A drone's nose cap comes off for access to its camera. This part backs the cap's rear seam round the right side, from keel to crown.

All positions are from the seam, the centre line and the ground.

- The skins are 2 mm thick. The outside is 444 mm wide at 560 mm up; the belly is at 460 mm and the crown at 797 mm.
- Ahead of the seam: the cap, held by 2.9 × 9.5 mm tapping screws, 11 mm ahead and about 55 mm apart. Its belly is slotted to pass the camera. A separate collar closes the slot, to 69 mm each side of the centre line, and takes the row's lowest screw on each side.
- Behind it: a fixed lower skin to glue to, and a battery hatch above 660 mm. One M3 hatch screw, used daily, sits 11 mm aft, 152 mm out and 730 mm up.
- The left part meets this one 24 mm right of the centre line.
- A camera drum needs a clear upright way through the belly, 138 mm across, centred 74 mm ahead.
- The air pushes on the cap with about 130 N.

Make 40 a year.

Cap, collar, lower skin and hatch all meet at this seam, so one ledge under all four keeps them flush. It is a strip 4 mm thick, from 20 mm ahead of the seam to 22 mm behind, and follows the inside of the skins at 2.18 mm below the outside. The whole ring of screws, less the collar's two, shares the 130 N, at under 10 N each.

Every screw has a boss 8 mm across, reaching 11 mm below the outside. The cap's and the collar's screws get 2.3 mm pilot holes. The hatch screw is used daily, so its boss has a 4 mm hole for a brass insert.

The camera's way reaches to 5 mm ahead of the seam, into the strip. I cut the strip back along that circle near the keel and leave it at full width elsewhere.

Sintered nylon suits bosses that point in so many directions on a curved strip.

The part in build123d (millimetres):

```python
"""Nose ring right, where it sits in the drone: x to the left from the centre line, y aft with the seam at -848, z up from the ground."""

import math
from bisect import bisect
from functools import cache
from itertools import accumulate
from build123d import *

BOND = 0.1
DRAFT = 1.5  # degrees, on the sides, crown and keel of formed shells
PILOT = 2.3
INSERT = (4, 6)
BELLY = 460
HULL = (
    (-1216, 8, 542, 558, 550, 0, 2, 2),
    (-1195, 45, 521, 594, 550, 5, 2, 2.2),
    (-1135, 104, 495, 657, 553, 25, 2, 2.5),
    (-1020, 171, 471, 741, 556, 80, 2, 2.8),
    (-850, 222, BELLY, 797, 560, 130, 2.05, 3),
    (-560, 247, BELLY, 821, 610, 156, 2.3, 2.9),
    (-280, 256, BELLY, 834, 660, 172, 2.65, 2.7),
    (-124, 258, BELLY, 860, 660, 172, 2.85, 2.7),
    (10, 259, BELLY, 905, 660, 172, 2.9, 2.65),
    (150, 259, BELLY, 922, 660, 172, 2.9, 2.6),
    (400, 252, BELLY, 933, 660, 168, 2.7, 2.4),
    (480, 246, BELLY, 935, 664, 130, 2.6, 2.3),
    (600, 226, 496, 932, 700, 90, 2.5, 2.3),
    (745, 178, 564, 911, 760, 40, 2.4, 2.3),
    (820, 150, 602, 899, 780, 20, 2.4, 2.3),
    (900, 122, 656, 880, 790, 10, 2.4, 2.3),
    (965, 88, 712, 864, 790, 0, 2.4, 2.3),
)
HULL_WALL = 2
SCREW_PITCH = 55
CAP_SCREW_Y = -859
ARMING_PANEL = (-322, -197, 690, 768)
PANEL_R = 8
LIP, LIP_DEEP = 4, HULL_WALL + BOND
BOSS, BOSS_DEEP = 8, 11  # round a tapping screw in a printed piece: diameter, and depth under the skin's outside
NOSE_RING_Y, RING_SPLIT = (-868, -826), -24
HATCH_SCREWS = ((-837, 48), (-134, 28))  # y, degrees round the hull
HATCH_LUG_Y, HATCH_LUG = (-770, -530, -295), (24, 15, 16)  # on each sill, for the screws in the top hatch's long edges: long, deep, high
SILL_Z = (655, 664)
GIMBAL_AT = (0, -922, 372)
GIMBAL_HOLE = 138
LOW = Align.MIN
MID = Align.CENTER
UP = (MID, MID, LOW)


def sin(degrees):
    return math.sin(math.radians(degrees))


def cos(degrees):
    return math.cos(math.radians(degrees))


def tan(degrees):
    return math.tan(math.radians(degrees))


LEAN = tan(DRAFT)


def solve(rises, low, high):
    """Where a rising function passes 0."""
    for _ in range(30):
        low, high = (low, (low + high) / 2) if rises((low + high) / 2) > 0 else ((low + high) / 2, high)
    return (low + high) / 2


@cache
def fairing(rows):
    """How far each row lies along the body, and how its sizes change there without overshooting."""
    steps = [math.hypot(b[0] - a[0], max(abs(v - u) for u, v in zip(a[1:4], b[1:4]))) for a, b in zip(rows, rows[1:])]
    rates = [[(v - u) / h for u, v in zip(a, b)] for a, b, h in zip(rows, rows[1:], steps)]
    inner = [[2 * p * q / (p + q) if p * q > 0 else 0 for p, q in zip(a, b)] for a, b in zip(rates, rates[1:])]
    return [0, *accumulate(steps)], [rates[0], *inner, rates[-1]]


def row_along(rows, s):
    run, slopes = fairing(rows)
    k = min(max(bisect(run, s) - 1, 0), len(rows) - 2)
    h = run[k + 1] - run[k]
    t = (s - run[k]) / h
    return [(1 + 2 * t) * (1 - t) ** 2 * a + t * (1 - t) ** 2 * h * p + t * t * (3 - 2 * t) * b + t * t * (t - 1) * h * q
            for a, b, p, q in zip(rows[k], rows[k + 1], slopes[k], slopes[k + 1])]


@cache
def run_to(rows, y):
    return solve(lambda s: row_along(rows, s)[0] - y, -12, fairing(rows)[0][-1] + 20)


@cache
def station(rows, y):
    """The faired row at y."""
    return row_along(rows, run_to(rows, y))


def stations(rows, start, end, pitch):
    """Evenly spaced places from start to end: a loft through uneven sections bulges."""
    a, b = run_to(rows, start), run_to(rows, end)
    count = max(round((b - a) / pitch), 2)
    return [start, *(row_along(rows, a + (b - a) * k / count)[0] for k in range(1, count)), end]


def fullness(row, x, z):
    """Under 1 inside the section of that row, over 1 outside."""
    _, half, bottom, top, mid, flat, above, below = row
    wide, high = abs(x) + LEAN * abs(z - mid), abs(z - mid) + LEAN * abs(x) * (mid > BELLY)
    if z >= mid:
        return (wide / half) ** above + (high / (top - mid)) ** above
    return (max(wide - flat, 0) / (half - flat)) ** below + (high / (mid - bottom)) ** below


def hull(rows, y, angle, centre=None):
    """The point of a body's outside at y, in that direction from its widest line (or from the height centre), and its normal."""
    row, c, s, step = station(rows, y), cos(angle), sin(angle), 0.05
    centre = row[4] if centre is None else centre
    r = solve(lambda r: fullness(row, r * c, centre + r * s) - 1, 0, 400)
    x, z = r * c, centre + r * s
    normal = Vector(fullness(row, x + step, z) - fullness(row, x - step, z),
                    fullness(station(rows, y + step), x, z) - fullness(station(rows, y - step), x, z),
                    fullness(row, x, z + step) - fullness(row, x, z - step))
    return Vector(x, y, z), normal.normalized()


@cache
def girth(rows, y, count=56):
    """Points and normals all round a body at y, from the keel on."""
    return [hull(rows, y, 360 * k / count - 90) for k in range(count)]


def ring(rows, y, depth=0.0, level=True, thick=0.0):
    """Points all round a body, depth under its outside; they stay at y if level, else they move in with the wall. thick: of a flat frame that must fit there."""
    spots = girth(rows, y)
    at = y if level else y - depth * sum(n.Y for _, n in spots) / len(spots)
    along = [Vector(0, 1, 0) - n * n.Y for _, n in spots]
    depths = [depth + abs(n.Y) * thick / 2 for _, n in spots]
    return [p - n * d + t * ((at - y + d * n.Y) / t.Y) for (p, n), t, d in zip(spots, along, depths)]


def hoop(points, start=0):
    """A closed smooth wire through points."""
    points = points[start:] + points[:start]
    return Wire([Edge.make_spline(points, periodic=True, parameters=list(range(len(points) + 1)))])


def block(x0, x1, y0, y1, z0, z1):
    return Solid.make_box(x1 - x0, y1 - y0, z1 - z0, Plane((x0, y0, z0)))


def wall_between(inner, outer):
    """The solid between two lofts through the same number of wires."""
    faces = [Shell.make_loft(wires).face() for wires in (inner, outer, (inner[0], outer[0]), (inner[-1], outer[-1]))]
    return Solid(Shell(faces)).fix()


def shell_wires(rows, start, end, depth, seam):
    return [hoop(points := ring(rows, y, depth), seam * len(points) // 4) for y in stations(rows, start, end, min(30 if rows is HULL else 34, (end - start) / 3))]


@cache
def shell(rows, start, end, depth, wall, seam=0):
    """A wall that follows a body from start to end, depth under its outside."""
    return wall_between(*(shell_wires(rows, start, end, under, seam) for under in (depth + wall, depth)))


def pin(at, way, d, length):
    """A round tool that reaches length each way from at."""
    way = Vector(way).normalized()
    return Solid.make_cylinder(d / 2, 2 * length, Plane(Vector(at) - way * length, z_dir=way))


def facing(at, way):
    return Plane(Vector(at), z_dir=Vector(way)).location


def skin_piece(wall, keep, cuts=()):
    """What lies in a box of a shell, less its openings and holes."""
    with BuildPart() as part:
        add(wall)
        add(keep, mode=Mode.INTERSECT)
        for cut in cuts:
            add(cut, mode=Mode.SUBTRACT)
    return part.part


def flipped(point):
    return Vector(-point.X, point.Y, point.Z)


def both_sides(spots):
    return [*spots, *((flipped(point), flipped(normal)) for point, normal in spots if point.X > 1)]


def round_hull(y, first):
    """Points and normals of a ring of screws down the hull's left side; first: how many pitches from the crown the first one lies."""
    points = [hull(HULL, y, 90 - 3 * k)[0] for k in range(61)]
    run = [0, *accumulate((b - a).length for a, b in zip(points, points[1:]))]
    gaps = round(run[-1] / SCREW_PITCH)
    marks = [(bisect(run, s := run[-1] * (k + first) / gaps) - 1, s) for k in range(gaps)]
    return [hull(HULL, y, 90 - 3 * (k + (s - run[k]) / (run[k + 1] - run[k]))) for k, s in marks]


def panel_screws(panel, count):
    y0, y1, z0, z1 = panel
    return [hull(HULL, y0 + PANEL_R + (y1 - y0 - 2 * PANEL_R) * k / (count - 1), 0, z) for k in range(count) for z in (z0 + PANEL_R, z1 - PANEL_R)]


CAP_SPOTS = both_sides(round_hull(CAP_SCREW_Y, 0))
HATCH_SPOTS = [hull(HULL, *at) for at in HATCH_SCREWS]
LUG_SPOTS = [hull(HULL, y, 0, SILL_Z[1] + BOND + HATCH_LUG[2] / 2) for y in HATCH_LUG_Y]
TOP_HATCH_SPOTS = both_sides(HATCH_SPOTS + LUG_SPOTS)
ARMING_SPOTS = panel_screws(ARMING_PANEL, 2)
INSERT_SPOTS = TOP_HATCH_SPOTS + ARMING_SPOTS


def gimbal_way():
    return pin((0, GIMBAL_AT[1], BELLY), (0, 0, 1), GIMBAL_HOLE, 60)


def lip(span, keep, spots, cuts=(), seam=3, slack=0.08):
    """A strip under the skin with a boss for each screw of a cover, or for its insert."""
    spots = [(point, normal) for point, normal in spots if keep.solid().is_inside(point)]
    with BuildPart() as part:
        add(skin_piece(shell(HULL, *span, LIP_DEEP + slack, LIP, seam), keep, cuts))
        for point, normal in spots:
            with Locations(facing(point - normal * BOSS_DEEP, normal)):
                Cylinder(BOSS / 2, BOSS_DEEP - LIP_DEEP - LIP / 2, align=UP)
                Cylinder((INSERT[0] if (point, normal) in INSERT_SPOTS else PILOT) / 2, 2 * BOSS_DEEP, mode=Mode.SUBTRACT)
    return part.part


x0 = -400
x1 = RING_SPLIT - BOND / 2

result = lip(NOSE_RING_Y, block(x0, x1, -1000, 0, 0, 1000), CAP_SPOTS + both_sides(HATCH_SPOTS[:1]), [gimbal_way()], 3 if x1 > 0 else 1)
```
